This arm carries the left front motor of a folding aircraft. The datum is the hinge's upright axis, at the height of the floor of the shoulder's slot at its inner end. There the slot is 12.7 mm high; it opens slightly outward.

- Swings 115°. Open, its forward side bears on a wall 7.5 mm from the axis. Folded, the other side bears on a wall that starts 7.9 mm beside the axis and ends 21 mm along the arm, 2.8 mm beside the line through the axis.
- Hinge, from below: sliding parts up to 8.9 mm across; at 7.1 to 10.6 mm height a cam, 8.8 mm across and 7.56 mm over two flats, which turns with the arm; a 6 mm clip; a 3 mm pin on top. The flats lie 58.5° clockwise from the arm's length, seen from above.
- Motor: 117.1 mm out at 6 mm height, leaning 4° to the tail, which lies 114° anticlockwise from the open arm's length, seen from above; base a rounded triangle with its sides 7.3 mm and its tips 11 mm from the motor's axis, and its underside 2.5 mm below that height; three M2 screws on a 16 mm circle; 25 mm bell; up to 4.9 N of lift.
- Under the motor, a landing leg on two M2 screws and a lamp's lens in the tip. One screw is 4.4 mm beyond the motor's centre and 8.2 mm to the tail's side of the arm's line, the other 8.6 mm short of it and 3.2 mm to the same side. The lens is 8.9 mm wide at its top and 3.95 mm high.
- Five wires up to 1.3 mm thick run from head to body.
- 400,000 a year.

Five wires have to run inside, so the arm is a hollow beam, open below for the mould's core and closed later by a cover. PA6-GF30 gives stiffness with 1.2 mm walls.

The beam is 10 mm wide and 17 to 20 mm deep where it leaves the root. There 4.9 N at 92 mm gives 0.45 N·m, and about 3 MPa even with the cover ignored. The root is weaker: 12 mm from the axis it is an open channel 12.5 mm deep with a window in its top, and 4.9 N at 105 mm gives 0.51 N·m and about 7 MPa. That is still little beside the 100 MPa or so that moist PA6-GF30 bears.

The root is a 15 mm round, 12.5 mm high, with at least 0.1 mm free above and below in the slot. Its socket has a 9.2 mm bore at the mouth for the sliding parts, then flats 7.6 mm apart that key the cam, then room for the clip and a 3.1 mm journal. Round the back of the root runs a groove about 1.7 mm wide, in which the wires lie stacked. It starts 50° from the arm's length, so that they can enter: level with the top one of five stacked 1.3 mm wires, the arm's side wall ends 1.6 mm from the hinge's boss. A groove from 58° would leave only 1.17 mm there, 0.13 mm too little.

The head is 26 mm across, just over the bell. A rounded triangular recess keys the motor's base. Two bosses take the leg's screws, and the outer one is tied to the wall by a web. A notch in the tip receives the lens. Beside the recess the head's top is cored from below to 1.2 mm, with a 1.2 mm wall left round the recess. Left solid, it would be 3.7 mm thick, three times the other walls, and would sink and pull the motor's seat out of true. The bosses and the web run up to the top, for the core couldn't draw from above them. There two spots about 4 mm wide stay up to 3.3 mm thick and may sink a little, but they lie beside the floor on which the motor stands.

The model, in FreeCAD:

```python
"""Front arm left, lying along x from the hinge's axis, with y to the tail's side and z up. The brief's datum is at z = 52.4."""

import math
import FreeCAD as App
import Part
from FreeCAD import Vector

WALL = 1.2
DRAFT = 0.7
COVE = WALL / 2
SHUT_OFF = 3
PILOT = 1.6
BOSS = 4.2
FRONT_SWEEP = -24
FRONT_FOLD = 115
FRONT_REACH = 117.1
ROOT_R, ROOT_Z0, ROOT_Z1, FRONT_Z0, FRONT_MOTOR_Z, FRONT_LEAN = 7.5, 52.5, 65, 49.6, 58.4, 4
FLANGE_Z = 51.1
LUG_TURN = -115
HEAD_R = 13
LEG_SCREWS = [(4.4, 8.2), (-8.6, 3.2)]
LEG_PLATE, LEG_SEAT = 1.5, 1  # how far the leg's flange rises into the head, and how far under the screws' bosses
HINGE_BORE = 9
CAM_Z = 9.2
CAM_TOP = 11.9
CAM_FLATS = 7.6
MOTOR_PCD = 16
SEAT_Z = -2.5


def polar(r, angle, centre=(0, 0)):
    return centre[0] + r * math.cos(math.radians(angle)), centre[1] + r * math.sin(math.radians(angle))


def rect(x0, x1, y0, y1, r=0):
    return [(x0, y0, r), (x1, y0, r), (x1, y1, r), (x0, y1, r)]


def frame(origin, x_dir, z_dir):
    """The placement with its origin, x and z axes as given."""
    x, z = Vector(*x_dir), Vector(*z_dir)
    return App.Placement(Vector(*origin), App.Rotation(x, z.cross(x), z, "ZXY"))


def outline(plan, grow=0.0, z=0.0):
    """The wire through corners (x, y) or (x, y, radius), moved outward by grow."""
    p = [Vector(c[0], c[1], z) for c in plan]
    hand = math.copysign(1, sum(a.x * b.y - a.y * b.x for a, b in zip(p, p[1:] + p[:1])))
    corners = []
    for k, c in enumerate(plan):
        a, b = (p[k] - p[k - 1]).normalize(), (p[(k + 1) % len(p)] - p[k]).normalize()
        turn = math.atan2(a.cross(b).z, a.dot(b))
        out = Vector(a.y + b.y, -a.x - b.x, 0).normalize() * hand
        tip, bulge = p[k] + out * (grow / math.cos(turn / 2)), math.copysign(1, turn * hand)
        r = max(c[2] + grow * bulge, 0.15) if len(c) > 2 and c[2] else 0
        leg = r * math.tan(abs(turn) / 2)
        corners.append((tip - a * leg, tip - out * (bulge * r * (1 / math.cos(turn / 2) - 1)), tip + b * leg))
    edges = []
    for k, (start, middle, end) in enumerate(corners):
        following = corners[(k + 1) % len(p)][0]
        if (end - start).Length > 1e-6:
            edges.append(Part.Arc(start, middle, end).toShape())
        if (following - end).Length > 1e-6:
            edges.append(Part.LineSegment(end, following).toShape())
    return Part.Wire(edges)


def prism(plan, z0, z1, draft=0.0, grow=0.0, at=App.Placement()):
    """The plan at z0, drawn to z1; it narrows on the way by draft."""
    if not draft:
        solid = Part.Face(outline(plan, grow, z0)).extrude(Vector(0, 0, z1 - z0))
    else:
        solid = Part.makeLoft([outline(plan, grow, z0), outline(plan, grow - abs(z1 - z0) * math.tan(math.radians(draft)), z1)], True, True)
    return solid.transformed(at.toMatrix())


def block(x0, x1, y0, y1, z0, z1, draft=0.0, at=App.Placement()):
    return prism(rect(x0, x1, y0, y1), z0, z1, draft, at=at)


def post(spot, d, z0, z1, draft=0.0, at=App.Placement()):
    """A round boss or hole, d across at z0."""
    foot, way, height = Vector(spot[0], spot[1], z0), Vector(0, 0, math.copysign(1, z1 - z0)), abs(z1 - z0)
    if not draft:
        solid = Part.makeCylinder(d / 2, height, foot, way)
    else:
        solid = Part.makeCone(d / 2, d / 2 - height * math.tan(math.radians(draft)), height, foot, way)
    return solid.transformed(at.toMatrix())


def facet(solid, corners, inside, wall=0.0):
    """What is left of the solid on the side of inside, a wall's thickness back from the plane through three corners."""
    a, b, c = [Vector(*corner) for corner in corners]
    normal = (b - a).cross(c - a).normalize()
    normal = normal * -math.copysign(1, normal.dot(Vector(*inside) - a))
    return solid.cut(block(-500, 500, -500, 500, -wall, 500, at=App.Placement(a, App.Rotation(Vector(0, 0, 1), normal))))


def middle_of(edge):
    return edge.valueAt((edge.FirstParameter + edge.LastParameter) / 2)


def ridges(solid, above):
    """The sharp outer edges of a solid that lie above a height."""
    found = []
    for edge in solid.Edges:
        faces = solid.ancestorsOfType(edge, Part.Face)
        if len(faces) != 2 or edge.BoundBox.ZMin <= above:
            continue
        middle = middle_of(edge)
        a, b = [face.normalAt(*face.Surface.parameter(middle)) for face in faces]
        # beside an outer edge, a step along one normal and back along the other leaves the solid
        if math.degrees(a.getAngle(b)) > 40 and not solid.isInside(middle + (a - b) * 0.01, 1e-6, False):
            found.append(edge)
    return found


def coved(room, above, radius=COVE, where=lambda middle: True):
    """The room with its edges above a height rounded, so that the walls round it meet in a radius."""
    solid = room.Solids[0]
    return solid.makeFillet(radius, [edge for edge in ridges(solid, above) if where(middle_of(edge))])


LEAN_WAY = polar(math.tan(math.radians(FRONT_LEAN)), 90 - FRONT_SWEEP)
FRONT_SEAT = frame((FRONT_REACH, 0, FRONT_MOTOR_Z), (1, 0, -LEAN_WAY[0]), (*LEAN_WAY, 1))


def head_plan(centre, outer, inner):
    """The round head under a motor, flaring from an arm whose sides lie at v = outer and inner."""
    (u, v), leg = centre, HEAD_R * math.tan(math.radians(22.5))
    flare = lambda side, s: (u - leg - (HEAD_R - s * (side - v)), side, 5)
    return [flare(outer, -1), (u - leg, v - HEAD_R, HEAD_R), (u + HEAD_R, v - HEAD_R, HEAD_R), (u + HEAD_R, v + HEAD_R, HEAD_R), (u - leg, v + HEAD_R, HEAD_R), flare(inner, 1)]


FRONT_PLAN = [(-ROOT_R, -ROOT_R, ROOT_R), *head_plan((FRONT_REACH, 0), -ROOT_R, 2.5), (22, 2.5), (2.5, ROOT_R, ROOT_R), (-ROOT_R, ROOT_R, ROOT_R)]


def behind_step(shift=0.0):
    """The root's side of the slanted step, where the arm enters the shoulder."""
    return [(-20, -20), (shift, -20), (shift + 40, 20), (-20, 20)]


def under_root():
    return prism(behind_step(), ROOT_Z0, FRONT_Z0 - 1, -SHUT_OFF)


def front_top(wall=0.0):
    """All that lies under the top faces of the front arm: root, beam and head."""
    beam = block(10, 104, -20, 20, 40, 75)
    for corners in (((25, 2.5, 69.9), (96, 2.5, 66.2), (25, -7.5, 66.9)), ((13, -7.5, ROOT_Z1), (23, 2.5, ROOT_Z1), (26, 2.5, 69.9)), ((95, 0, 66.2), (95, 5, 66.2), (103.4, 0, FRONT_MOTOR_Z + 0.3))):
        beam = facet(beam, corners, (60, 0, 50), wall)
    return beam.fuse([block(-20, 30, -20, 20, 40, ROOT_Z1 - wall), block(-30, 20, -20, 20, -15, -wall, at=FRONT_SEAT)]).removeSplitter()


def motor_seat(at):
    """The rounded triangle that keys the motor's base, with holes for its screws, shaft and wires."""
    seat = prism([(*polar(14.6, a), 3.6) for a in (0, 120, 240)], SEAT_Z, 1, -5, 0.1, at)
    return [seat, post((0, 0), 7.6, SEAT_Z + 0.5, -6, at=at), *(post(polar(MOTOR_PCD / 2, a), 2.4, SEAT_Z + 0.5, -6, at=at) for a in (0, 120, 240)), prism(rect(-11, -6.6, -4.8, 0.8, 1.4), 1, -6, 5, at=at)]


def hinge_boss():
    return post((0, 0), 11.1, 45, 70, -0.9)


def front_room():
    room = prism(FRONT_PLAN, FRONT_Z0 - 1, 75, DRAFT, -WALL).common(front_top(WALL))
    return room.cut([block(-12, 20, -20, 20, SEAT_Z - WALL, 9, at=FRONT_SEAT), block(-20, 2.4, -20, 20, 40, 75, -DRAFT), hinge_boss()])


def head_pockets():
    """Beside the motor's recess, up to a wall's thickness under the head's top; a wall is left round the recess."""
    room = prism(FRONT_PLAN, FRONT_Z0 - 1, 75, DRAFT, -WALL - 0.1).common(block(-12.3, 20, -20, 20, SEAT_Z - 2, -WALL, at=FRONT_SEAT))
    return room.cut(prism([polar(14.6, a) for a in (0, 120, 240)], SEAT_Z - 2.5, 1, -5, WALL - 0.1, FRONT_SEAT)).Solids


def hinge_socket(clock, at):
    """For a cartridge that comes from below: bore, flats for the arm cam, room for the clip, journal."""
    t = math.degrees(math.atan2(CAM_FLATS / 2, 8))
    flats = prism([polar(math.hypot(8, CAM_FLATS / 2), clock + a) for a in (t, 180 - t, 180 + t, -t)], 0, 20, at=at)
    keyed = post((0, 0), HINGE_BORE - 0.12, CAM_Z, CAM_TOP, at=at).common(flats)
    return [post((0, 0), HINGE_BORE + 0.3, -1, CAM_Z + 0.15, 0.8, at), keyed, post((0, 0), 6.5, CAM_TOP - 1, CAM_TOP + 0.9, at=at), post((0, 0), 3.1, CAM_TOP, 16, at=at)]


FRONT_CLOCK = 90 - FRONT_FOLD / 2  # with LUG_TURN and FRONT_SWEEP it sets the cam's flats 58.5° clockwise from the arm's length


def wire_groove():
    """Round the back of the root, open toward the body. It starts early enough for the wires to pass between side wall and boss."""
    sector = prism([(0, 0), polar(14, 50), polar(14, 115), polar(14, 170), polar(14, 228)], ROOT_Z1 - WALL - 0.2, ROOT_Z0 - 1, -SHUT_OFF, -0.15)
    return sector.cut(hinge_boss())


def arm_window():
    return prism([(8, 4.6, 0.4), (11, -0.5, 0.4), (16.5, 2.4, 0.4)], ROOT_Z1 - 3, ROOT_Z1 + 1)


def lens_notch():
    return block(FRONT_REACH + 10, FRONT_REACH + 15, -4.5, 4.5, FRONT_Z0 + 4, FRONT_Z0 - 1, -SHUT_OFF)


arm = prism(FRONT_PLAN, FRONT_Z0, 75, DRAFT).common(front_top())
arm = arm.cut([coved(front_room(), FRONT_Z0, where=lambda middle: middle.x > 7 and not (94 < middle.x < 106 and middle.y > 0)), wire_groove(), under_root()])
arm = arm.cut(head_pockets())
arm = arm.fuse([post((FRONT_REACH + u, v), BOSS, FRONT_Z0 + LEG_SEAT, FRONT_MOTOR_Z - 1, -1) for u, v in LEG_SCREWS]).removeSplitter()  # up into the head's top
arm = arm.fuse(block(9.3, HEAD_R - 0.8, -1.7, 1.7, FRONT_Z0 + LEG_PLATE + 0.1, FRONT_MOTOR_Z - 1, -1, frame((FRONT_REACH, 0, 0), (*LEG_SCREWS[0], 0), (0, 0, 1)))).removeSplitter()  # ties the outer boss to the wall
arm = arm.cut([*motor_seat(FRONT_SEAT), *(post((FRONT_REACH + u, v), PILOT, FRONT_Z0 - 1, FRONT_Z0 + LEG_SEAT + 4.5) for u, v in LEG_SCREWS)])
arm = arm.cut(hinge_socket(LUG_TURN - FRONT_SWEEP + FRONT_CLOCK, App.Placement(Vector(0, 0, FLANGE_Z), App.Rotation())))
arm = arm.cut([arm_window(), lens_notch()])

result = arm.removeSplitter()
Part.show(result)
```
